In a wire feeder, welding wire of 0.8 to 1.2 mm is pushed down with up to 60 N between a 24 mm drive wheel and a 16 mm idler. We need the piece that keeps the wire straight from there to a funnel 71 mm below the wheel's axis, measured along the wire. The path leans 2 degrees. At the bottom the piece sits in a 3.1 mm hole through a 12 mm floor and ends at the funnel's top. Halfway down it passes a second feeder, which leaves 8 mm of width. The wire's tip must find its way in during threading. 80 a year; dry, with some metal dust.

Left free over 71 mm, a 0.8 mm steel wire buckles at about 8 N (pi2 x 193,000 x 0.020 / 71 squared), far below the 60 N push. So it needs a tube nearly up to the pinch.

The tube is 64 mm long and stops 7 mm below the wheel's axis. At that height the wheel's rim is 2.25 mm from the wire's line, so an outside diameter of 3 mm still clears it by 0.75. The same 3 mm slips into the 3.1 mm hole and leaves a film for glue.

The bore is 2 mm, loose enough for 1.2 mm wire with a slight bend in it. A 0.5 mm chamfer opens the upper mouth to the full 3 mm and catches the tip. I cut it from drawn CuZn37 brass tube, 3 x 0.5 mm, and machine only its ends and the chamfer: a drilled bore would be 32 diameters deep, and could wander through the 0.5 mm wall. Brass lets steel wire slide without scoring.

CAD program (CadQuery, mm):

```python
"""Long outlet guide. z = 0 is its lower end, at the funnel's top; z runs up along the wire, towards the wheel."""

import cadquery as cq

LEAD_IN = 0.5
HEAD_TOP = 168
FUNNEL_SPIGOT = 2
FEED_Z = (198, 241)
OUTLET_D = 3
OUTLET_BORE = 2
OUTLET_GAP = 7
OUTLET_L = [z - OUTLET_GAP - HEAD_TOP - FUNNEL_SPIGOT for z in FEED_Z]

length = OUTLET_L[1]

# The lead-in takes the full wall, so the sleeve ends in a sharp rim.
result = (
    cq.Workplane("XZ")
    .polyline([
        (OUTLET_BORE / 2, 0),
        (OUTLET_D / 2, 0),
        (OUTLET_BORE / 2 + LEAD_IN, length),
        (OUTLET_BORE / 2, length - LEAD_IN),
    ])
    .close()
    .revolve(360, (0, 0, 0), (0, 1, 0))
)
```
